Solvent vapour leaving an oven is condensed in a water-cooled aluminium trap. This part sits in the trap's bore and takes the heat out of the gas.

- The bore is 50 mm in diameter and open below. A shoulder down to 48 mm stops the part at the top; the body's foot is 126 mm lower.
- Water runs round the bore from 20 to 88 mm below the shoulder.
- Gas enters and leaves above the shoulder, on either side of an upright plate 1.9 mm thick, which is welded to the part's top before the part goes in. The part must carry that division on, so that gas goes down one side and up the other.
- Up to 100 L/min of nitrogen, 350 °C at worst; also full vacuum.
- Condensate must drain downward, and residue be brushed out from below.
- 60 a year.

The gas needs a lot of cold surface in a 50 mm bore, with a wall down the middle. A double-sided aluminium heat sink profile is exactly that: a 4 mm web with fins on both faces. Sawn to 116 mm and turned round, it has 22 slots of 2.4 mm and about 0.1 m² of surface. Its straight slots drain and can be brushed from below.

Heat must cross from the fin tips into the wet bore, so the core is shrunk in. It is turned to 50.04 mm, an interference of 0.04. With the body at 150 °C the bore opens by about 0.15 mm and the core drops in. The top 24 mm are turned to 49.7 mm, to guide it straight before it grips.

Light cuts keep the 1.6 mm fins from bending. I expect gas at about 65 °C at full flow, still to be tested.

CAD program (CadQuery, mm):

```python
"""Trap core. A heat sink profile with fins on both sides, turned round and shrunk into the body. Its straight slots drain, and are brushed out from below.
z points up, from 24 mm above the bore's shoulder; the part's top meets the shoulder at z = -24."""

import cadquery as cq

EDGE = 0.5
CORE_D, CORE_Z0, CORE_Z1, CORE_WEB, CORE_SLOTS, CORE_SLOT, CORE_PITCH, CORE_PILOT_D, CORE_PILOT_L = 50.04, -140, -24, 4, 11, 2.4, 4, 49.7, 24  # 0.11 m2 of cold fins

core_slots = (
    cq.Workplane("XY", origin=(0, 0, CORE_Z0))
    .rarray(CORE_PITCH, CORE_D + CORE_WEB, CORE_SLOTS, 2)
    .rect(CORE_SLOT, CORE_D)
    .extrude(CORE_Z1 - CORE_Z0)
)

r, pilot, step = CORE_D / 2, CORE_PILOT_D / 2, CORE_Z1 - CORE_PILOT_L
core = (
    cq.Workplane("XZ")
    .polyline([(0, CORE_Z0), (r - EDGE, CORE_Z0), (r, CORE_Z0 + EDGE), (r, step - EDGE), (pilot, step), (pilot, CORE_Z1), (0, CORE_Z1)])
    .close()
    .revolve(360, (0, 0), (0, 1))
    .cut(core_slots)
)

result = core
```
